- Holds the drive that pulls a robot thumb's cord, and bolts it into the palm. 20 a year.
- Datum: the gearmotor's face, z along its shaft. The motor has a 5.96 mm pilot and two M1.6 holes 10 mm apart.
- Inside turn a hub, a spring 13.2 mm across and a spool, with the cord's plane at z = 18.5. The cord leaves toward +y from 4.2 mm to the +x side, slanting 8° further that way, at up to 91 N.
- A cap with a 13.96 mm spigot closes the end at z = 23.6, with two M1.6 screws at x, y = (-6.2, 6.2) and (6.2, -6.2).
- The palm plate lies at y = 22, with M2 screws at z = 3.5 and 12.5.
- From -y, a key must reach a set screw at z = 5.1 and a knot at z = 18.5. A board's M2 standoff stands there at x = -5.8, z = 4.5.
- Similar drives lie alongside in x at 16.5 mm pitch.
- A 13 mm motor crosses at y = 15.1, z = 26.3.

Everything hangs on one bore in line with the motor, so I mill the housing from one block of 6061, body and foot together.

The body is 16.4 mm square, 0.1 mm under the pitch. A 14 mm bore clears the spring by 0.4 mm all round and takes the cap's spigot; it leaves 1.2 mm of wall at the flats. A 2 mm floor carries the motor's pilot and screws.

The foot is 12 mm wide and reaches the plate at y = 22. It ends at z = 15.35, short of the cord's plane and of the crossing motor. The pull therefore acts 3.15 mm beyond the foot: 91 × 3.15 = 287 N mm, which the far screw holds with about 24 N.

The cord leaves through a window from z = 16.4 to 20.6, which is milled in from the +x side and also opens the +y wall. A long slot in the -y side serves both set screw and knot. The standoff's thread goes into the thick corner beside the bore.

CAD program (CadQuery, mm):

```python
"""Thumb drive housing."""

import cadquery as cq

FINGER_PITCH = 26
FRAME_FRONT = 15
DRIVE_Y = -7
DRIVE_X = 7.5
MOTOR_PCD = 10
PILOT_D = 6
GROOVE_Z = FINGER_PITCH - DRIVE_X
SPOOL_W = 4.1
SPOOL_PLAY = 0.1
SPOOL_BEARING = (6, 10, 3)  # MR106, one on each side of the drum and both in the cap: the gearhead gives torque only
BEARING_Z = (GROOVE_Z - (SPOOL_W + SPOOL_PLAY) / 2 - SPOOL_BEARING[2], GROOVE_Z + (SPOOL_W + SPOOL_PLAY) / 2)
HOUSING_W, HOUSING_L, HOUSING_BORE, HOUSING_WALL = 16.4, BEARING_Z[1] + SPOOL_BEARING[2], 14, 2
FOOT_W, FOOT_SCREWS = 12, [(0, 3.5), (0, 12.5)]
CAP_SCREWS = [(-6.2, 6.2), (6.2, -6.2)]
TENDON_WINDOW, KEY_WINDOW = ((2, 10.5), (GROOVE_Z - 2.1, GROOVE_Z + 2.1)), ((-2.6, 2.6), (3.2, GROOVE_Z + 2.2))
WINDOW_END = -4.2
IDLER_W = 6
IDLER_SLOT = IDLER_W / 2 + 0.15  # each idler is shrouded more closely than the tendon is thick, so a slack one stays on
STANDOFF = (-5.8, 4.5)


def window(plane, u, v, depth, r):
    """A cutter with rounded corners, extruded along the plane's normal."""
    return (
        plane.center(sum(u) / 2, sum(v) / 2)
        .rect(u[1] - u[0], v[1] - v[0])
        .extrude(depth)
        .edges(cq.selectors.ParallelDirSelector(plane.plane.zDir))
        .fillet(r)
    )


half, foot_y = HOUSING_W / 2, FRAME_FRONT - DRIVE_Y

# The thumb's drive has no idler, and its foot ends short of the swing motor.
foot_length = GROOVE_Z - IDLER_SLOT
foot = cq.Workplane("XY").box(FOOT_W, foot_y, foot_length, centered=(True, False, False))

housing = (
    cq.Workplane("XY")
    .rect(HOUSING_W, HOUSING_W)
    .extrude(HOUSING_L)
    .edges("|Z")
    .fillet(1)
    .union(foot)
    .faces(">Z")
    .workplane(origin=(0, 0, 0))
    .cskHole(HOUSING_BORE, HOUSING_BORE + 0.6, 90, depth=HOUSING_L - HOUSING_WALL)
    .pushPoints(CAP_SCREWS)
    .hole(1.6, depth=6)
    .faces("<Z")
    .workplane(origin=(0, 0, 0))
    .cskHole(PILOT_D, PILOT_D + 0.6, 90, depth=HOUSING_WALL)
    .pushPoints([(-MOTOR_PCD / 2, 0), (MOTOR_PCD / 2, 0)])
    .hole(1.7, depth=HOUSING_WALL)
)

# the tendon leaves here, on the +x side
housing = housing.cut(
    window(cq.Workplane("YZ", origin=(WINDOW_END, 0, 0)), *TENDON_WINDOW, half - WINDOW_END, 2.05)
)
# reaches the hub's set screw and the tendon's knot
housing = housing.cut(window(cq.Workplane("XZ"), *KEY_WINDOW, half, 2.1))

foot_screws = cq.Workplane("XZ", origin=(0, foot_y, 0)).pushPoints(FOOT_SCREWS).circle(1).extrude(5.5)
standoff = cq.Workplane("XZ").pushPoints([STANDOFF]).circle(1).extrude(half)
housing = housing.cut(foot_screws).cut(standoff)

result = housing
```
